- Keeps weld spatter and grinding dust off the teeth of a slewing ring, and lets them be greased.
- Datum: the ring's axis, on the column's front face.
- That face ends in a straight top edge, 240 above the axis.
- The gear's tips run at 475 diameter.
- A tilting arm passes 62 mm in front of the column face. It always covers a circle of radius 250 about the axis.
- On one side, a separate U-shaped guard surrounds the drive pinion. It is 350 wide inside, and its legs stop about 3 mm short of this part's ends.
- Grease goes in through an M8 nipple.
- The part stands still and carries no load but knocks in assembly. The column is of weldable steel and is painted afterwards.
- 30 a year.

A stationary hoop welded to the column face closes the gap without a rubbing seal. Its inside diameter is 482, which leaves 3.5 mm round the tooth tips. Outside it measures 490, so the arm, reaching 250 from the axis, hides its open edge in every position.

At the column's top edge, 240 above the axis, the hoop stands past the face: over a length of 44 mm it misses it by up to 1 mm. There the weld must be laid from above, along the column's top, to close the slit.

The hoop is 58 wide in a 62 mm gap. The remaining 4 mm lets the arm pass and leaves spatter only a narrow way in.

It spans 267°. The opening is about 350 across, where the legs of the pinion's guard take over. The slit of about 3 mm at each leg is narrower than the gap in front of the hoop.

The blank is a straight strip, laser-cut from 4 mm S235 and rolled, which needs no tool of its own. That thickness welds easily and gives the M8 grease nipple about three threads. The nipple sits a quarter turn from the middle of the opening.

The part in CadQuery (millimetres):

```python
"""Tilt band."""

import math
import cadquery as cq

GUARD_T = 4
TILT_BAND_R, TILT_BAND_W = 241, 58  # the band round the ring, which the arm covers
TILT_GUARD_HALF = 175


def band_angle(band_r, half):
    """A band ends where the legs of its U begin."""
    return round(360 - 2 * math.degrees(math.asin(half / band_r)))


TILT_BAND = TILT_BAND_R, band_angle(TILT_BAND_R, TILT_GUARD_HALF), TILT_BAND_W


def band_nipple(r):
    return (0, 0, r + GUARD_T)


def ring_band(r, angle, width):
    """A hoop about Y, open toward +X, that keeps spatter off a ring's teeth; they are greased through it.

    The origin is at the middle of its width; the column's face lies at y = -width / 2.
    """
    outer_r = r + GUARD_T
    end = math.radians(180 - angle / 2)
    c, s = math.cos(end), math.sin(end)
    band = (
        cq.Workplane("XZ")
        .moveTo(r * c, r * s)
        .threePointArc((-r, 0), (r * c, -r * s))
        .lineTo(outer_r * c, -outer_r * s)
        .threePointArc((-outer_r, 0), (outer_r * c, outer_r * s))
        .close()
        .extrude(width / 2, both=True)
    )
    hole = cq.Workplane("XY", origin=band_nipple(r)).circle(4).extrude(-2 * GUARD_T)
    return band.cut(hole)


result = ring_band(*TILT_BAND)
```
